- Carries two line sensors ahead of a small robot, standing on two plug-in feet.
- Datum: middle of the axle; x forward, y left.
- Feet: 23.6 square, front right corner cut by 5.5, bonded under it at (44, ±36.5). Wires rise from each through 3 mm holes at ±5 in x and y.
- From each foot a three-core ribbon, 3.8 wide and 1.2 thick, leaves forward.
- Sensors hang on M3 spacers about x = 106. Their spacing must suit lines 15 to 40 mm wide.
- Keep clear: a light sensor, x = 52 to 77 within y = ±12.5; deck supports, x = 56 to 70, which spread from y = ±23.5 to ±29; the deck's neck behind them, within y = ±23.5.
- Load: a downward push of about 1.3 N at the sensors tilts the feet until the arms rest on the chassis, which lies 1 mm under the plate and reaches forward to x = 86 there. Three magnets hold each foot with 1.9 N each, one at x = 39 and two at x = 49. It takes up to 23 N to lift the feet out of their sockets, so no more arrives.
- Pupils should see the wiring. 500 a year.

The shape is a bridge: a pad over each foot, an arm forward from each, and a curved nose joining them. One flat piece of 3 mm clear acrylic, laser-cut, does it.

The arms run from y = 31 to 46, 2 mm outside the deck supports. The nose is a band 19 wide, with its inner edge at x = 94, well ahead of the light sensor.

Five 3.4 holes a side lie 5.4° apart on a 58.5 radius. They place the sensors 11, 22, 33, 43 or 53 apart, so every line from 15 to 40 can be straddled.

Over each foot a 13 mm square pocket lets the ribbon part into its wires. A 5 mm channel leads it out to x = 62. Under the full push the arms bear on the chassis at x = 86, and the magnets bend them from behind. The arm is weakest just behind the nose, at x = 85: 1.9 N × (4 × 36 + 2 × 46) mm over two arms is 224 N mm, on 14.5 × 3 mm of section, or 10 MPa. At the 6 mm hole 133 N mm on 9 × 3 mm gives 10 MPa too. Acrylic breaks at about 70, so the arms hold.

The pads are 24.4 square, with the feet's corner cut, which the right arm partly fills, and a notch in three edges. Each arm also has a 6 mm hole.

The model, in FreeCAD:

```python
"""Carrier plate. Bridges the two side modules and reaches out ahead of the chassis.

x and y count from the middle of the axle; z = 0 is the plate's underside, 2 mm above the axle's middle.
"""

import FreeCAD as App
import Part
from FreeCAD import Vector
from math import cos, radians, sin, sqrt

SIDES = (1, -1)  # left, right
SHEET = 3
M3_CLEAR = 3.4
MODULE_W = 24.4
KEY_CUT = 5.5
MODULE_R = 1
PAD_PITCH = 10
SIDE_SOCKET = (44, 36.5)
EDGE_NOTCH_W, EDGE_NOTCH_DEPTH = 10, 2.5
WIRE_HOLE = 3
NOSE_X, NOSE_INNER_R, NOSE_HOLE_R, NOSE_OUTER_R = 49.5, 44.5, 58.5, 63.5
NOSE_STEP = 5.4
NOSE_STEPS = 5
ARM_Y, ARM_KNEE_X, ARM_ROOT_X = (31, 46), 84, 85
NOSE_CORNER_Y, NOSE_INNER_Y = 36.5, 27
ARM_HOLE, ARM_HOLE_D = (69, 38), 6
WIRE_POCKET, WIRE_CHANNEL_W, WIRE_CHANNEL_X = PAD_PITCH + WIRE_HOLE, 5, 62


def both(*points):
    """Each point and its mirror image about the centre line."""
    return [(x, s * y) for x, y in points for s in SIDES]


def on_nose(steps):
    angle = radians(steps * NOSE_STEP)
    return NOSE_X + NOSE_HOLE_R * cos(angle), NOSE_HOLE_R * sin(angle)


def on_circle(centre_x, radius, y):
    """The foremost point of a circle at that y."""
    return centre_x + sqrt(radius**2 - y**2), y


NOSE_HOLES = both(*[on_nose(k + 1) for k in range(NOSE_STEPS)])


def round_corners(solid, radius):
    """Fillet all upright edges."""
    return solid.makeFillet(radius, [e for e in solid.Edges if e.BoundBox.ZLength > SHEET / 2])


def blocks(points, length, width):
    """Sheet-high boxes, centred on the points."""
    return [Part.makeBox(length, width, SHEET, Vector(x - length / 2, y - width / 2, 0)) for x, y in points]


def discs(points, d):
    return [Part.makeCylinder(d / 2, SHEET, Vector(x, y, 0)) for x, y in points]


def keyed_squares(points, width=MODULE_W, radius=MODULE_R):
    """A module's outline: a square whose front right corner is cut off, so that it fits one way only."""
    h = width / 2
    outline = [(-h, -h), (h - KEY_CUT, -h), (h, KEY_CUT - h), (h, h), (-h, h), (-h, -h)]
    face = Part.Face(Part.makePolygon([Vector(x, y, 0) for x, y in outline]))
    square = round_corners(face.extrude(Vector(0, 0, SHEET)), radius)
    return [square.translated(Vector(x, y, 0)) for x, y in points]


def edge_notches(points):
    """A notch in a module's left, rear and right edge."""
    h = MODULE_W / 2
    sides = [(x, y + s * h) for x, y in points for s in SIDES]
    rears = [(x - h, y) for x, y in points]
    return (blocks(sides, EDGE_NOTCH_W, 2 * EDGE_NOTCH_DEPTH)
            + blocks(rears, 2 * EDGE_NOTCH_DEPTH, EDGE_NOTCH_W))


corner, inner = on_circle(NOSE_X, NOSE_OUTER_R, NOSE_CORNER_Y), on_circle(NOSE_X, NOSE_INNER_R, NOSE_INNER_Y)
x, y = SIDE_SOCKET

arm = [corner, (ARM_KNEE_X, ARM_Y[1]), (x, ARM_Y[1]), (x, ARM_Y[0]), (ARM_ROOT_X, ARM_Y[0]), inner]
left = [Vector(px, py, 0) for px, py in arm]
right = [Vector(px, -py, 0) for px, py in reversed(arm)]
outer_arc = Part.Arc(right[-1], Vector(NOSE_X + NOSE_OUTER_R, 0, 0), left[0]).toShape()
inner_arc = Part.Arc(left[-1], Vector(NOSE_X + NOSE_INNER_R, 0, 0), right[0]).toShape()
edges = [outer_arc] + Part.makePolygon(left).Edges + [inner_arc] + Part.makePolygon(right).Edges
plate = Part.Face(Part.Wire(edges)).extrude(Vector(0, 0, SHEET))
plate = plate.fuse(keyed_squares(both(SIDE_SOCKET))).removeSplitter()

cuts = edge_notches(both(SIDE_SOCKET))
# the ribbon parts into its three wires here
cuts += [round_corners(b, WIRE_HOLE / 2) for b in blocks(both(SIDE_SOCKET), WIRE_POCKET, WIRE_POCKET)]
channels = blocks(both(((x + WIRE_CHANNEL_X) / 2, y)), WIRE_CHANNEL_X - x, WIRE_CHANNEL_W)
cuts += [round_corners(b, 1) for b in channels]
cuts += discs(both(ARM_HOLE), ARM_HOLE_D)
cuts += discs(NOSE_HOLES, M3_CLEAR)

result = plate.cut(cuts).removeSplitter()
Part.show(result)
```
